In a robot's lift, this part is raised by a ball screw, guided by a rail block and carries the tool shaft. Datum: tool shaft's axis, z = 0 at the face on which a rubber buffer is glued below, a tube 40 outside, 27 inside and 57 long.

- Tool shaft: 25 mm, in two bearings 20 × 37 × 9, stacked from z = 5.5. A clamping cap, over a picked shim of about 0.3 mm, has four M3 on 45 from 45°.
- Ball nut at x = 94: body 28 × 36, flange 48 × 40 with 5.5 mm holes, its seat z = 36, six M5 on 38 at 0°, 180° and four from 45°. It must find its own place before tightening.
- Rail block: face at y = −15, M5 threads 6 deep at x = 46 ± 16, z = 11 ± 18. A shim of about 0.5 mm goes between.
- The block, 44 wide, and its rail fill the space from y = −15 to +15. The column that carries the rail stands behind it from x = 24 to 120; beside the ball nut its face is at y = 22.
- Load between nut and shaft: 500 N, and about 1,000 N in an overrun.
- Light, since it moves. 150 a year.

Rail and block stand between the two axes, so the carriage must go round them on one side. It becomes a nose for the shaft, a block for the nut and a thin cheek that joins them along the rail block's face.

The cheek is 9 mm thick and 50 mm high, to spread the block's screws. The critical place is where it meets the nose, with only 9 × 23.7 mm in common. Bending of 1,000 × 22.5 mm gives about 27 MPa there, and the twist of some 20 N m about 40 MPa. Milled 6061 bears both with ease and stays light.

Both bores are made in one set-up, so the axes are parallel; the cheek's face is cut last. The nut's bore is 28.6 mm, 0.3 mm clear all round, so the nut can settle by the 0.25 mm that its screws have in their holes. The bearing seat is 18.2 mm deep over a 5.5 mm lip, so the shim stands 0.1 mm out of it and the cap clamps the bearings. Four millimetres of cheek remain under the sunk screw heads, so M5 × 10 screws reach 5.5 mm into the block.

CAD program (OpenSCAD, mm):

```openscad
// Carriage.

$fn = 96;
eps = 0.01;

TIGHT = 0.01;  // the bearings' seat is this much under their outer rings (M6)
LEAD = 0.5;  // lead-in chamfer
PITCH = [[3, 0.5], [4, 0.7], [5, 0.8], [6, 1.0], [8, 1.25]];
CLEAR = [[3, 3.4], [4, 4.5], [5, 5.5], [6, 6.6], [12, 13.5]];
HEAD_ROOM = [[3, 6.5], [4, 8], [5, 10], [6, 11], [12, 20]];

// n places on a circle of diameter d.
function ring(d, n, start = 0) =
    [for (k = [0 : n - 1]) let (t = start + 360 * k / n) d / 2 * [cos(t), sin(t)]];

function four(dx, dy) = [[dx, dy], [-dx, dy], [-dx, -dy], [dx, -dy]];

B7904 = [20, 37, 9];
LIFT_X = 94;  // ball screw's axis from the tool shaft's
// a shim over the tool shaft's two bearings is picked to stand out of the seat by NIP,
// so that the cap clamps rings of any width
CAP_SHIM = 0.3;
NIP = 0.1;
RAIL_WIDE = 20;
SLIDER_WIDE = 44;
SLIDER_HIGH = 30;
SLIDER_SCREWS = four(18, 16);
RAIL_X = 46;
RAIL_Y = 15;
BALL_NUT_D = 28;
BALL_NUT_L = 36;
BALL_FLANGE = [48, 40, 10];
BALL_NUT_BORE = BALL_NUT_D + 0.6;  // the nut finds its place from the screw before it is tightened
BALL_NUT_SCREWS = concat(ring(38, 4, 45), ring(38, 2));  // DIN 69051 form B
CARRIAGE_T = BALL_NUT_L;
CARRIAGE_NOSE = 43;
CARRIAGE_R = 7;
CARRIAGE_TAIL = 25;
CARRIAGE_LIP_D = 31;
CARRIAGE_LIP = 5.5;
// the carriage's side, on the rail's block
CHEEK_T = 9;
CHEEK_H = 50;
CHEEK_FRONT = 22.5;
CHEEK_SUNK = 5;
// they let the carriage be set on the rail block: a picked shim in y, room to slide in x
CHEEK_SHIM = 0.5;
CHEEK_PLAY = 0.5;
QUILL_CAP_SCREWS = ring(45, 4, 45);
NOSE_T = CARRIAGE_LIP + 2 * B7904[2] + CAP_SHIM - NIP;

// The arc that rounds corner p, between its neighbours a and b, by r.
function corner(a, p, b, r) =
    let (
        u = (a - p) / norm(a - p),
        v = (b - p) / norm(b - p),
        half = acos(u * v) / 2,
        c = p + (u + v) / norm(u + v) * r / sin(half),
        from = p + u * r / tan(half) - c,
        start = atan2(from[1], from[0]),
        turn = (cross(-u, v) > 0 ? 1 : -1) * (180 - 2 * half),
        n = ceil($fn * abs(turn) / 360)
    )
    [for (i = [0 : n]) let (t = start + turn * i / n) c + r * [cos(t), sin(t)]];

// A polygon whose corners [a, b, r] are rounded.
module rounded(points) {
    n = len(points);
    xy = [for (p = points) [p[0], p[1]]];
    polygon([
        for (k = [0 : n - 1])
            each len(points[k]) == 3
                ? corner(xy[(k + n - 1) % n], xy[k], xy[(k + 1) % n], points[k][2])
                : [xy[k]]
    ]);
}

function seat(d, depth, lead = LEAD) = [[d + 2 * lead, 0], [d, lead], [d, depth]];

// A blind thread, drilled three pitches deeper.
function tapped(m, depth) =
    let (pitch = lookup(m, PITCH), core = m - pitch)
    [[m, 0], [m, depth], [core, depth], [core, depth + 3 * pitch]];

function counterbored(m, sunk, depth) =
    let (head = lookup(m, HEAD_ROOM), clear = lookup(m, CLEAR))
    [[head, 0], [head, sunk], [clear, sunk], [clear, depth]];

// A hole of a shape, [diameter, depth] from the mouth on, down from the origin.
module bore(shape) {
    rotate_extrude()
        polygon(concat(
            [[0, -shape[len(shape) - 1][1]], [0, eps], [shape[0][0] / 2, eps]],
            [for (p = shape) [p[0] / 2, -p[1]]]
        ));
}

module holes(spots, z, shape) {
    for (p = spots)
        translate([p[0], p[1], z])
            bore(shape);
}

// the cheek's face, its rear end, its lower edge
CHEEK_Y = RAIL_Y - SLIDER_HIGH - CHEEK_SHIM;
CHEEK_REAR = RAIL_X + SLIDER_WIDE / 2 + CHEEK_PLAY;
CHEEK_Z = CARRIAGE_T - CHEEK_H;
LIFT_CAP_THREAD = 7;
RAIL_EDGE = RAIL_X + RAIL_WIDE / 2;
CHEEK_SCREWS = [
    for (s = SLIDER_SCREWS)
        [RAIL_X + s[1], CHEEK_Y - CHEEK_T, CHEEK_Z + CHEEK_H / 2 + s[0]]
];
CARRIAGE_THREAD = 12;

module carriage_outline() {
    nose = CARRIAGE_NOSE / 2;
    side = CHEEK_Y - CHEEK_T;
    rear = LIFT_X + CARRIAGE_TAIL;
    flat = BALL_FLANGE[1] / 2;
    rounded([
        [-nose, -nose, CARRIAGE_R],
        [nose / 2, -nose, 20],
        [CHEEK_FRONT, side],
        [rear, side, CARRIAGE_R],
        [rear, flat, CARRIAGE_R],
        [RAIL_EDGE, flat, 20],
        [CHEEK_FRONT, nose],
        [-nose, nose, CARRIAGE_R]
    ]);
}

module carriage() {
    difference() {
        translate([0, 0, CHEEK_Z])
            linear_extrude(CHEEK_H)
                carriage_outline();

        // under the nose and under the tail
        for (x = [CHEEK_FRONT - LIFT_X, CHEEK_REAR])
            translate([x, -LIFT_X / 2, -CHEEK_H])
                cube([LIFT_X, LIFT_X, CHEEK_H]);

        // over the nose
        translate([CHEEK_FRONT - LIFT_X, -LIFT_X / 2, NOSE_T])
            cube([LIFT_X, LIFT_X, CHEEK_H]);

        // room for the rail and its block
        translate([CHEEK_FRONT, CHEEK_Y, CHEEK_Z - eps])
            cube([CHEEK_REAR - CHEEK_FRONT, LIFT_X, CHEEK_H + 2 * eps]);

        for (p = CHEEK_SCREWS)
            translate(p)
                rotate([90, 0, 0])
                    bore(counterbored(5, CHEEK_SUNK, CHEEK_T + eps));

        holes([[0, 0]], NOSE_T, concat(
            seat(B7904[1] - TIGHT, NOSE_T - CARRIAGE_LIP),
            [[CARRIAGE_LIP_D, NOSE_T - CARRIAGE_LIP], [CARRIAGE_LIP_D, NOSE_T + eps]]
        ));
        holes(QUILL_CAP_SCREWS, NOSE_T, tapped(3, LIFT_CAP_THREAD));

        translate([LIFT_X, 0, 0]) {
            holes([[0, 0]], CARRIAGE_T, seat(BALL_NUT_BORE, CARRIAGE_T + eps));
            holes(BALL_NUT_SCREWS, CARRIAGE_T, tapped(5, CARRIAGE_THREAD));
        }
    }
}

carriage();
```
